- One blade of a two-blade, fixed-pitch propeller, 1,400 mm across, that lifts a manned multicopter. It turns counterclockwise seen from above.
- Datum: the blade's folding pivot, 52 mm from the rotor's axis.
- The root turns on a 21.96 mm post through a bush, 25 mm outside and 12 long, bonded into the blade. The joint must not corrode outdoors.
- Plate and cap are 15.4 mm apart, with a 1 mm washer on each side of the root. The hub's block begins 35 mm from the pivot.
- Up to 2,800 rpm with 350 N of lift a blade; proof spun at 3,360 rpm. Pitch: 27 inches a turn.
- Rain, sun and nicks from grit. A lost blade can kill, so fatigue comes first.
- 800 a year.

Fatigue at the root decides the material: continuous carbon fibre and epoxy prepreg, hot-pressed and cured over a foam core. Half the plies run along the span and loop unbroken round the eye; the rest lie at 45° for twist. It is listed as SMC, the nearest hot-pressed sheet, but chopped-glass SMC must not be flown.

A bare blade would not last: its tip meets rain and grit at 0.7 x 293 = 205 m/s, which wears the epoxy away and opens the fibres. So it gets 0.05 mm of sun-proof polyurethane paint, masked where the bush and the washers bear, and over it, round the leading edge of the outer 300 mm, polyurethane erosion tape 0.3 mm thick and 25 wide. Paint and tape weigh about 8 and 3 g and add 0.4 kN to the pull. A tape that lifts must be replaced before the next flight: its loss puts the hub 0.1 kN out of balance.

With core, bush, paint and tape the blade weighs 0.40 kg, centred 264 mm from the axis, so it pulls 0.40 x 0.264 x 293² = 9.1 kN. The eye, 69 mm across and 13.4 thick, has about 590 mm² beside the bush: 15 MPa on average, several times that at the hole's edge. Lift bends the root too: 350 N about 0.4 m out is 140 N·m, and the blade's rise takes off half. The other 70 N·m, on a neck 54 mm wide and 13 thick, make 70,000 / (54 x 13² / 6) = 46 MPa. With the pull that is about 60 MPa, roughly a tenth of such a laminate's static strength.

Painted, the eye clears the hub's block by 0.45 mm. A glass ply keeps the metal bush off the carbon, and the lip under it, bored 23 mm, clears the post by 0.5. A wrapped bush to ISO 3547 measures up to 25.075 mm outside, so a seat of 25.04 would leave the epoxy no room. The seat is bored 25.1 mm H7, through the end of the foam core too. That leaves at least 0.01 mm all round, so the epoxy must be a thin, unfilled one.

The skin thins from 4.5 to 1.5 mm between 70 and 150 mm out. The blade rises 1.5° outward, so its pull offsets part of the lift's bending. The aerofoil is thickest at a fifth of its chord, which brings mass forward against flutter, but not far enough: the laminate still centres about 40% back, behind the quarter chord where the lift acts. The 45° plies must hold the twist, and the first blades must be run up to 3,360 rpm and watched for flutter before anyone flies.

The model, in CadQuery:

```python
"""Blade CCW."""

import math
import cadquery as cq

LEAD_IN = 0.5
PROP_R = 700
PIVOT_R = 52
POST_D = 22
ROOT_R = 34.5
ROOT_T = 13.4
BLADE_ROWS = [  # from the pivot: leading edge, trailing edge, pitch, thickness
    (6, 26, -26, 0, 13), (24, 26, -26, 0, 13), (45, 27, -29, 2, 13), (70, 30, -37, 10, 13), (105, 36, -55, 20, 13), (150, 42, -67, 23, 12.5), (230, 41, -65, 19.5, 11),
    (330, 36, -57, 15.5, 9), (440, 30, -48, 12.5, 7), (550, 23, -37, 10.5, 5), (620, 16, -30, 9.5, 3.8), (PROP_R - PIVOT_R, 4, -24, 9, 2.6),
]
BLADE_EDGE, BLADE_CAMBER, BLADE_CREST, DRAFT = 1, 0.02, 0.2, 2  # an aerofoil with a solid nose, thickest at a fifth of its chord: this brings its mass forward, to about 40% of the chord
NECK_EDGE, NECK_BLEND = 10, (36, 130)  # the neck's flanks, and the stretch over which its section turns into the aerofoil
CORE_ROWS = [(6, 0.42, 0.58), (38, 0.42, 0.58), (70, 0.28, 0.48), (102, 0.14, 0.47), (150, 0.08, 0.6), (260, 0.08, 0.56), (500, 0.12, 0.33)]  # from the pivot: the part of the chord that the foam fills; its tongue lies between the legs of the root's loop
BLADE_SKIN, ROOT_SKIN, PLY_DROP = 1.5, 4.5, (70, 150)  # the laminate over the core and over its tongue, and the stretch over which the root's extra plies run out
BLADE_BUSH = (25, POST_D, 12)  # outside, bore and length, with the diameters of ISO 3547
BUSH_SEAT, BUSH_LIP = BLADE_BUSH[0] + 0.1, (POST_D + 1, 1.2)  # bored H7, with room for epoxy round a real bush, which measures up to 25.075; bore and height of the shoulder that the bush stands on
BLADE_CONE = 1.5  # the blades rise outward, so that their spin takes about half of the thrust's bending off the neck


def steps(a, b, count):
    return [a + (b - a) * k / count for k in range(count + 1)]


def through(rows, place):
    """The smooth curve through rows of (place, value)."""
    k = min(max(sum(row[0] <= place for row in rows) - 1, 0), len(rows) - 2)
    slope = lambda i: (lambda a, b: (b[1] - a[1]) / (b[0] - a[0]))(rows[max(i - 1, 0)], rows[min(i + 1, len(rows) - 1)])
    h = rows[k + 1][0] - rows[k][0]
    t = (place - rows[k][0]) / h
    return (1 - t) ** 2 * ((1 + 2 * t) * rows[k][1] + t * h * slope(k)) + t * t * ((3 - 2 * t) * rows[k + 1][1] + (t - 1) * h * slope(k + 1))


def ramp(t, r):
    """Nothing below zero and t above it, with the corner rounded."""
    return (t + math.hypot(t, r)) / 2


def ease(t):
    t = min(max(t, 0), 1)
    return t * t * (3 - 2 * t)


def turned(profile):
    """A piece turned from (diameter, z) corners."""
    return (
        cq.Workplane("XZ")
        .polyline([(d / 2, z) for d, z in profile])
        .close()
        .revolve(360, (0, 0, 0), (0, 1, 0))
        .rotate((0, 0, 0), (0, 0, 1), 180)
    )


def blade_line(s, f):
    """y, the height of the camber line and half the thickness, at s from the pivot and the fraction f of the chord."""
    lead, trail, pitch, thick = (through([(row[0], row[k]) for row in BLADE_ROWS], s) for k in range(1, 5))
    y, foil = lead + (trail - lead) * f, ease((s - NECK_BLEND[0]) / (NECK_BLEND[1] - NECK_BLEND[0]))
    aerofoil = BLADE_EDGE + (thick - BLADE_EDGE) * math.sqrt(f / BLADE_CREST) * ((1 - f) / (1 - BLADE_CREST)) ** 2
    neck = thick - (thick - NECK_EDGE) * (2 * f - 1) ** 4
    camber = BLADE_CAMBER * (lead - trail) * 4 * f * (1 - f) * foil
    rise = ramp(s - ROOT_R, 4) * math.tan(math.radians(BLADE_CONE))
    return y, rise + y * math.tan(math.radians(pitch)) + camber, (neck + (aerofoil - neck) * foil) / 2


BLADE_STATIONS = [BLADE_ROWS[0][0], 12, *steps(BLADE_ROWS[0][0], 150, 9)[1:-1], *steps(150, 590, 8), 615, 635, BLADE_ROWS[-1][0]]
CHORD_STEPS = [0, 0.025, 0.07, 0.15, 0.28, 0.45, 0.65, 0.85, 1]


def blade_chord(s, core=False):
    """Along the camber line of the blade or of its core: y, z and half the thickness."""
    start, end = (through([(row[0], row[k]) for row in CORE_ROWS], s) for k in (1, 2)) if core else (0, 1)
    skin = ROOT_SKIN + (BLADE_SKIN - ROOT_SKIN) * ease((s - PLY_DROP[0]) / (PLY_DROP[1] - PLY_DROP[0])) if core else 0
    return [(y, z, half - skin) for y, z, half in (blade_line(s, start + (end - start) * f) for f in CHORD_STEPS)]


def blade_stations(core=False):
    return steps(CORE_ROWS[0][0], CORE_ROWS[-1][0], 22) if core else BLADE_STATIONS


def blade_section(s, core):
    line = blade_chord(s, core)
    upper, lower = ([cq.Vector(s, y, z + up * half) for y, z, half in line] for up in (1, -1))
    nose, tail = (
        cq.Edge.makeThreePointArc(upper[k], cq.Vector(s, line[k][0] + out * 0.6 * line[k][2], line[k][1]), lower[k])
        for k, out in ((0, 1), (-1, -1))
    )
    run = [f**0.75 for f in CHORD_STEPS]
    return cq.Wire.assembleEdges([cq.Edge.makeSpline(upper, parameters=run), tail, cq.Edge.makeSpline(lower, parameters=run), nose])


def blade_loft(core=False):
    return cq.Workplane(obj=cq.Solid.makeLoft([blade_section(s, core) for s in blade_stations(core)]))


def blade_body():
    """The outside of the blade that turns counterclockwise seen from above."""
    face = 2 * ROOT_R - ROOT_T * math.tan(math.radians(DRAFT))
    root = turned([(0, -ROOT_T / 2), (face, -ROOT_T / 2), (2 * ROOT_R, 0), (face, ROOT_T / 2), (0, ROOT_T / 2)])
    bore = cq.Workplane("XY").circle(BUSH_LIP[0] / 2).extrude(ROOT_T, both=True)
    return root.union(blade_loft()).cut(bore)


def make_blade_ccw():
    """Carbon fibre and epoxy prepreg, hot-pressed over the foam core in one cure.

    Half of the plies are cloth at 45 degrees. The others are tape along the span, which runs in unbroken loops round the eye.
    A glass ply lines the bush's seat and keeps the metal off the carbon. The blade is painted, and taped round its leading edge against erosion.
    After that the two blades of a hub are matched by their moment, and proof spun.
    """
    top, shoulder = ROOT_T / 2, BUSH_LIP[1] - ROOT_T / 2
    seat = turned([(0, shoulder), (BUSH_SEAT, shoulder), (BUSH_SEAT, top - LEAD_IN), (BUSH_SEAT + 2 * LEAD_IN, top), (0, top)])
    return blade_body().cut(blade_loft(True)).cut(seat)


result = make_blade_ccw()
```
